- A side wall of a robot arm's wrist, between its pitch pivot and the turning unit that carries the gripper.
- Datum: the pitch axis, X along the tool. The wrist pitches ±70°.
- Pivot boss: 56 mm outside diameter on the axis, welded in.
- Forearm fork: inner faces at y = ±76.5. The forearm's box ends 130 mm behind the axis.
- Cross lid: 15 mm thick from x = 60, fitted between the two cheeks, whose inner faces are at y = ±56.
- End plate: a 194 mm disc at x = 170, to which the cheek is welded. The wrist must stay within that diameter there.
- Load: the pitch cylinder's 47 kN at relief pressure, half on each cheek at the pivot.
- Wet and dusty. Four a year.

Between fork and lid there are 20.5 mm, and the cheek uses 20 of them, leaving 0.5 mm of play at the fork. It is one laser-cut S355 plate, so pivot, lid and end plate are tied by a single flat piece.

The height follows from the round end plate. With the outer face 76 mm from the middle, a 97 mm radius allows √(97² − 76²) = 60 mm up and down, so the cheek is 120 mm high there and its corners just touch the circle.

Round the pivot it narrows to a 40 mm radius on the lower side. The hole is 56.4 mm, which leaves 11.8 mm of wall: 23,500 / (2 × 11.8 × 20) = 50 MPa. The upper edge runs on to 22 mm behind the axis. All of the pivot end stays well inside the 130 mm to the forearm's box, so it swings free.

CAD program (FreeCAD, mm):

```python
"""Wrist cheek, drawn about its own middle plane, which lies at y = 66 or -66 in the wrist."""

import math
import FreeCAD as App
import Part
from FreeCAD import Vector

BOSS_D = 56
SLIP = 0.4  # a cut hole over the boss or tube that is welded into it
CHEEK_T = 20
WRIST_Y = 76
BARREL_D = 194
WRIST_LID = 60
WRIST_PLATE = (170, 185)
EYE_R = 40

WRIST_H = math.sqrt((BARREL_D / 2) ** 2 - WRIST_Y ** 2)


def make_wrist_cheek():
    y = -CHEEK_T / 2

    # the sloping back edge runs from the top corner to a tangent point on the eye
    top = Vector(-22, y, WRIST_H)
    angle = math.atan2(top.z, top.x) + math.acos(EYE_R / math.hypot(top.x, top.z))
    tangent = Vector(EYE_R * math.cos(angle), y, EYE_R * math.sin(angle))
    bottom = Vector(0, y, -EYE_R)

    eye = Part.Arc(tangent, Vector(-EYE_R, y, 0), bottom).toShape()
    sides = Part.makePolygon([
        bottom,
        Vector(20, y, -40),
        Vector(WRIST_LID, y, -WRIST_H),
        Vector(WRIST_PLATE[0], y, -WRIST_H),
        Vector(WRIST_PLATE[0], y, WRIST_H),
        top,
        tangent,
    ])
    shape = Part.Face(Part.Wire([eye] + sides.Edges))
    cheek = shape.extrude(Vector(0, CHEEK_T, 0))

    # rounded corners: (x, z, r)
    for x, z, r in [(20, -40, 8), (-22, WRIST_H, 20)]:
        corner = [e for e in cheek.Edges if e.CenterOfMass.distanceToPoint(Vector(x, 0, z)) < 1e-3]
        cheek = cheek.makeFillet(r, corner)

    hole = Part.makeCylinder((BOSS_D + SLIP) / 2, CHEEK_T + 2, Vector(0, y - 1, 0), Vector(0, 1, 0))
    return cheek.cut(hole)


result = make_wrist_cheek()
Part.show(result)
```
